The neck cover of a reception robot turns with the pan shaft while the head nods above it by ±15°. It hides the tilt servo and keeps fingers away from it. The head's weight passes through a metal yoke inside. The yoke's foot stands 2 mm above the shaft's hub, and whatever fills that gap carries the head and the pull of the yoke's screws; the rest of the cover carries nothing.

Distances are below the tilt axis.

- Shaft hub: 46 mm across, face at 63, with a 16 mm spigot and four M4 threads on a 36 mm circle.
- Yoke: foot from 61 up, corners 32.7 mm from the pan axis.
- Fixed collar: top at 89.
- Head pocket: a slot 82 wide and 160 long, its roof at 27.5, opening into a hollow ball of 56 mm radius about the tilt axis.
- Servo screws: two at 34, 5 mm either side of the middle, driven from the robot's left.

60 a year.

A tube that opens into part of a ball can't leave a simple mould, and 60 a year don't justify a split one. I sinter it in PA12 and paint it.

The tube is 72 mm outside with a 2.4 mm wall. The yoke's corners just fit inside, and 5 mm stays free on each side in the head's slot. Its foot flares to 79 mm and ends 1 mm above the collar. A 2 mm floor is clamped between hub and yoke, so the cover needs no screws of its own. Four M4 screws at about 4 kN each press on some 1290 mm² of it with 12 MPa, a quarter of PA12's strength. It creeps a little and the screws lose some of their pull, so they get thread locker.

At the top the wall widens into a ball of 54 mm radius about the tilt axis. The gap to the head's pocket is then 2 mm at any nod. The rim is cut in a shallow V, 15° to front and rear, so it always ends at least 2.6 mm above the pocket's roof. Two 6.6 mm holes admit the driver to the servo's lower screws.

The part in build123d (millimetres):

```python
"""Neck. z is the height above the ground the robot stands on; the tilt axis, from which the brief measures down, runs along x at z = 1400."""

import math
from build123d import *

TILT_Z = 1400
PRINTED_WALL = 2.4
FAR = 700
COLLAR_TOP = 1311
NECK_D = 72
NECK_FLARE = 79
NECK_FLOOR = 2
BALL_R = 54
BALL_DROP = 24
TILT_RANGE = 15
FRAME_TOP = 1240
HUB_Z = 97
HUB_PCD = 36
HUB_PILOT = 16
SERVO = (40, 20, 40)
SERVO_AXIS = 10
EAR_PITCH = (48, 10)
YOKE_Z = FRAME_TOP + HUB_Z + NECK_FLOOR
CLEAR = {3: 3.4, 4: 4.5, 5: 5.5, 6: 6.6, 8: 9}
UP = (0, 0, 1)
LEFT = (1, 0, 0)
ON = (Align.CENTER, Align.CENTER, Align.MIN)


def grid(across, along, x=0, y=0):
    return [(x + s * across / 2, y + k * along / 2) for k in (1, -1) for s in (1, -1)]


def bolt_circle(pcd, x=0, y=0):
    """Four places on a circle, on its diagonals."""
    return grid(pcd / math.sqrt(2), pcd / math.sqrt(2), x, y)


def both_sides(corners):
    return [*corners, *((-c[0], *c[1:]) for c in corners[::-1])]


def outline(*corners):
    """A face through corners (x, y), or (x, y, radius) where they are rounded."""
    points, ends, edges = [Vector(*c[:2]) for c in corners], [], []
    for k, (p, corner) in enumerate(zip(points, corners)):
        a, b = (points[k - 1] - p).normalized(), (points[(k + 1) % len(points)] - p).normalized()
        radius, half = corner[2] if len(corner) > 2 else 0, math.radians(a.get_angle(b)) / 2
        ends.append((p + a * radius / math.tan(half), p + b * radius / math.tan(half)))
        if radius:
            edges.append(Edge.make_three_point_arc(ends[-1][0], p + (a + b).normalized() * (radius / math.sin(half) - radius), ends[-1][1]))
    return upright(edges + [Edge.make_line(ends[k - 1][1], ends[k][0]) for k in range(len(ends))])


def upright(edges):
    face = Face(Wire.combine(edges)[0])
    return face if face.normal_at().Z > 0 else -face


SERVO_MIDDLE = SERVO_AXIS - SERVO[0] / 2
EAR_SCREWS = grid(*EAR_PITCH, SERVO_MIDDLE)

foot, r, flare, floor = COLLAR_TOP + 1, NECK_D / 2, NECK_FLARE / 2, YOKE_Z - NECK_FLOOR
inner, pilot = r - PRINTED_WALL, HUB_PILOT / 2 + 0.2
with BuildPart() as neck:
    with BuildSketch(Plane.XZ):
        add(outline((0, floor), (inner, floor), (inner, foot), (flare, foot), (flare, foot + 1), (r, foot + 7, 12), (r, TILT_Z), (0, TILT_Z)))
    revolve(axis=Axis.Z)
    # The ball, cut off just above where the pocket's roof runs
    with Locations((0, 0, TILT_Z)):
        Sphere(BALL_R)
        Sphere(BALL_R - PRINTED_WALL, mode=Mode.SUBTRACT)
    with BuildSketch(Plane.YZ), Locations((0, TILT_Z - BALL_DROP / math.cos(math.radians(TILT_RANGE)))):
        add(outline((0, 0), *both_sides(((FAR, FAR * math.tan(math.radians(TILT_RANGE))),))))
    extrude(amount=FAR, both=True, mode=Mode.SUBTRACT)
    with Locations((0, 0, YOKE_Z)):
        Cylinder(inner, FAR, align=ON, mode=Mode.SUBTRACT)
        Hole(pilot)
        with Locations(bolt_circle(HUB_PCD)):
            Hole(CLEAR[4] / 2)
    # Ways for the servo's lower screws
    with Locations(Plane((0, 0, TILT_Z), UP, LEFT)), Locations(EAR_SCREWS[1::2]):
        Cylinder(3.3, FAR, align=ON, mode=Mode.SUBTRACT)

result = neck.part
```
